Two opposed pistons, sealed for a 45 mm bore, turn an upright pinion in this air cylinder, 3,000 a year, at up to 10 bar; one port drives them apart, the other together, and their outer faces reach 51 mm from the centre. Heights from the cylinder axis: the pinion enters from below with a 25 mm lower bearing near -24 and runs above in a 14 x 16 x 5 bush at 27; its 36.4 mm stop cam at 14 to 21.8 enters along the bore and pushes 3,500 N on M6 screws at 18, 12 mm either side. The base at -32.5 is ISO 5211 F05 (35 x 3 recess, four M6 on 50), the top at 32.5 takes M5 on 80 x 30, the front a NAMUR valve (G1/8 ports 24 apart, two M5 diagonally on 24 x 32), and each end a cap with four M5 on a 51 mm square, a 45 x 2 O-ring and a 45.9 mm spigot 3.5 long.

One extruded section, 65 mm square with a pad for the solenoid valve, brings the bore and a 3.5 mm air passage with it, so no 114 mm long hole is drilled. The bore is honed and hard anodised for the sliding seals.

Port A opens between the pistons. Port B meets the passage through an undercut, and a slot near each end leads into the outer chambers; plugs shut the passage's ends. The bore's mouths are widened to 46.2 mm over the slots, so a piston's O-ring passes them uncut on assembly.

The pinion's two bores, 25 and 14.3 mm, are in line, with a 37 mm pocket for the cam between. The stop screws run through the thick back wall, where M6 has about 15 mm of thread for the 3,500 N. Each has a counterbore for a sealing ring.

CAD program (CadQuery, mm):

```python
"""Housing."""

import cadquery as cq
from math import radians, tan

DRILL_POINT = 140
M5, M6, G18 = (5, 0.8, 4.2), (6, 1, 5), (9.73, 0.907, 8.8)  # thread, pitch, tap drill
F05_CIRCLE = 50
F05_SPIGOT = 35
F05_RECESS = 3
LENGTH, SIDE, CORNER_Y, CORNER_Z, END_BREAK = 114, 65, 6.5, 8, 0.5
HALF = SIDE / 2
PAD_Y, PAD_L, PAD_H, PAD_FLANK, PAD_BEVEL = 38.5, 98, 45.5, 1, 2
BORE = 45
CAP_SEAL_D, CAP_SEAL_DEPTH, LEAD_IN = 49.2, 2.6, 0.5
MOUTH_D, MOUTH_DEPTH = 46.2, 7.5  # lets the piston's O-ring pass the air slot untouched
CAP_SCREW_PITCH = 51
PORT_X = 12  # NAMUR pad, ISO 228 G1/8
PORT_THREAD, PORT_A_DEPTH, PORT_B_DEPTH = 8.6, 10, 13
NAMUR_HOLES = [(-PORT_X, 16), (0, 16), (0, -16), (PORT_X, -16)]
TOP_HOLES, M5_THREAD = (80, 30), 8  # VDI/VDE 3845
CAP_THREAD, F05_THREAD, TAP_ROOM = 11, 11, 2
AIR_D, PASSAGE = 3.5, cq.Vector(-27, -7.8)  # from port B to both outer chambers
INLET_X = PORT_X + 2.2  # port A's way into the bore, clear of the rack's guide
AIR_SLOT_D, AIR_SLOT_W = 20, 2.5
AIR_SLOT = PASSAGE - PASSAGE.normalized() * (AIR_SLOT_D / 2)
UNDERCUT_D, UNDERCUT_W, UNDERCUT_DROP = 8.5, 3, 2.8  # joins port B to the passage
STOP_X = 12
STOP_Z = 18
STOP_SEAL_D, STOP_SEAL_DEPTH = 8.5, 1.2  # the washer crushes the O-ring into the screw's thread
PLUG_LEAD = 0.3
PLUG_SEAT_D, PLUG_SEAT_DEPTH = 4.5, 3.7  # holds the squeezed plug's volume
LOWER_BORE, UPPER_BORE, CEILING = 25, 14.3, 23
CAM_POCKET_D, CAM_POCKET_H = 37, 11
UPPER_BUSH_D = 16
UPPER_BUSH_AT = 27


def turned(*points):
    """A profile of (radius, z) revolved about Z."""
    return cq.Workplane("XZ").polyline(points).close().revolve(360, (0, 0, 0), (0, 1, 0)).val()


def point_length(d):
    return d / 2 / tan(radians(DRILL_POINT / 2))


def tapped(thread, length):
    """A countersunk tapped hole below z = 0."""
    d, _, drill = thread
    depth = PORT_A_DEPTH if thread == G18 else length + TAP_ROOM
    return turned((0, 0), (d / 2 + 0.3, 0), (d / 2, -0.3), (d / 2, -length), (drill / 2, -length),
                  (drill / 2, -depth), (0, -depth - point_length(drill)))


def lead_in(d, depth):
    return turned((0, -depth), (d / 2 + LEAD_IN, -depth), (0, -depth - d / 2 - LEAD_IN))


corner_y, corner_z = HALF - CORNER_Y, HALF - CORNER_Z
housing = (
    cq.Workplane("YZ")
    .polyline([(HALF, -corner_z), (HALF, corner_z), (corner_y, HALF), (-corner_y, HALF),
               (-HALF, corner_z), (-HALF, -corner_z), (-corner_y, -HALF), (corner_y, -HALF)])
    .close()
    .extrude(LENGTH / 2, both=True)
    .edges("|X").fillet(1.5)
    .edges("<X or >X").chamfer(END_BREAK)
)

# the pad stops short of the caps
pad = (
    cq.Workplane("YZ")
    .polyline([(-HALF, PAD_H / 2 + PAD_FLANK), (-PAD_Y, PAD_H / 2), (-PAD_Y, -PAD_H / 2),
               (-HALF, -PAD_H / 2 - PAD_FLANK)])
    .close()
    .extrude(PAD_L / 2, both=True)
    .faces("<Y").edges("|X").fillet(0.5)
)
bevels = (
    cq.Workplane("XY", origin=(0, -PAD_Y, 0))
    .rarray(PAD_L, 1, 2, 1)
    .polygon(4, 2 * PAD_BEVEL)
    .extrude(HALF, both=True)
)
housing = housing.union(pad.cut(bevels))

bores = (
    cq.Workplane("YZ")
    .circle(BORE / 2)
    .moveTo(PASSAGE.x, PASSAGE.y)
    .circle(AIR_D / 2)
    .extrude(LENGTH / 2, both=True)
)
housing = housing.cut(bores)

# ends
for plane, side in (("YZ", 1), ("ZY", -1)):
    housing = (
        housing.copyWorkplane(cq.Workplane(plane, origin=(side * LENGTH / 2, 0, 0)))
        .pushPoints([(0, 0)])
        .cboreHole(MOUTH_D, CAP_SEAL_D, CAP_SEAL_DEPTH, MOUTH_DEPTH)
        .pushPoints([(0, 0)])
        .cutEach(lambda loc: lead_in(BORE, MOUTH_DEPTH).moved(loc), True)
        .rarray(CAP_SCREW_PITCH, CAP_SCREW_PITCH, 2, 2)
        .cutEach(lambda loc: tapped(M5, CAP_THREAD).moved(loc), True)
    )
    air_slot = (
        cq.Workplane("YZ", origin=(side * (LENGTH / 2 - MOUTH_DEPTH + AIR_SLOT_W / 2), 0, 0))
        .center(AIR_SLOT.x, AIR_SLOT.y)
        .circle(AIR_SLOT_D / 2)
        .extrude(AIR_SLOT_W / 2, both=True)
    )
    housing = (
        housing.cut(air_slot)
        .copyWorkplane(cq.Workplane(plane, origin=(side * LENGTH / 2, PASSAGE.x, PASSAGE.y)))
        .pushPoints([(0, 0)])
        .cskHole(PLUG_SEAT_D, PLUG_SEAT_D + 2 * PLUG_LEAD, 90, PLUG_SEAT_DEPTH)
    )

# front
housing = (
    housing.copyWorkplane(cq.Workplane("XZ", origin=(0, -PAD_Y, 0)))
    .pushPoints(NAMUR_HOLES)
    .cutEach(lambda loc: tapped(M5, M5_THREAD).moved(loc), True)
    .pushPoints([(PORT_X, 0), (-PORT_X, 0)])  # port A drives the pistons apart, port B together
    .cutEach(lambda loc: tapped(G18, PORT_THREAD).moved(loc), True)
    .pushPoints([(INLET_X, 0)])
    .hole(AIR_D, PAD_Y)
    .pushPoints([(-PORT_X, 0)])
    .hole(G18[2], PORT_B_DEPTH)
)
undercut = (
    cq.Workplane("XZ", origin=(-PORT_X, PORT_B_DEPTH - 0.2 - PAD_Y, -UNDERCUT_DROP))
    .circle(UNDERCUT_D / 2)
    .extrude(UNDERCUT_W)
)
housing = housing.cut(undercut)

# back
housing = (
    housing.copyWorkplane(cq.Workplane("ZX", origin=(0, HALF, 0)))
    .pushPoints([(STOP_Z, STOP_X), (STOP_Z, -STOP_X)])
    .cboreHole(M6[0], STOP_SEAL_D, STOP_SEAL_DEPTH, HALF)
)

# top
housing = (
    housing.copyWorkplane(cq.Workplane("XY", origin=(0, 0, HALF)))
    .pushPoints([(0, 0)])
    .hole(UPPER_BORE, HALF)
    .pushPoints([(0, 0)])
    .cskHole(UPPER_BUSH_D, UPPER_BUSH_D + 2 * LEAD_IN, 90, HALF - UPPER_BUSH_AT)
    .rarray(*TOP_HOLES, 2, 2)
    .cutEach(lambda loc: tapped(M5, M5_THREAD).moved(loc), True)
)

# ISO 5211 F05 base
housing = (
    housing.copyWorkplane(cq.Workplane("YX", origin=(0, 0, -HALF)))
    .pushPoints([(0, 0)])
    .cboreHole(LOWER_BORE, F05_SPIGOT, F05_RECESS, HALF + CEILING)
    .pushPoints([(0, 0)])
    .cutEach(lambda loc: lead_in(LOWER_BORE, F05_RECESS).moved(loc), True)
    .pushPoints([(0, 0)])
    .cutEach(lambda loc: lead_in(UPPER_BORE, HALF + CEILING).moved(loc), True)
    .polarArray(F05_CIRCLE / 2, 45, 360, 4)
    .cutEach(lambda loc: tapped(M6, F05_THREAD).moved(loc), True)
)

cam_pocket = cq.Workplane("XY", origin=(0, 0, CEILING)).circle(CAM_POCKET_D / 2).extrude(-CAM_POCKET_H)
result = housing.cut(cam_pocket)
```
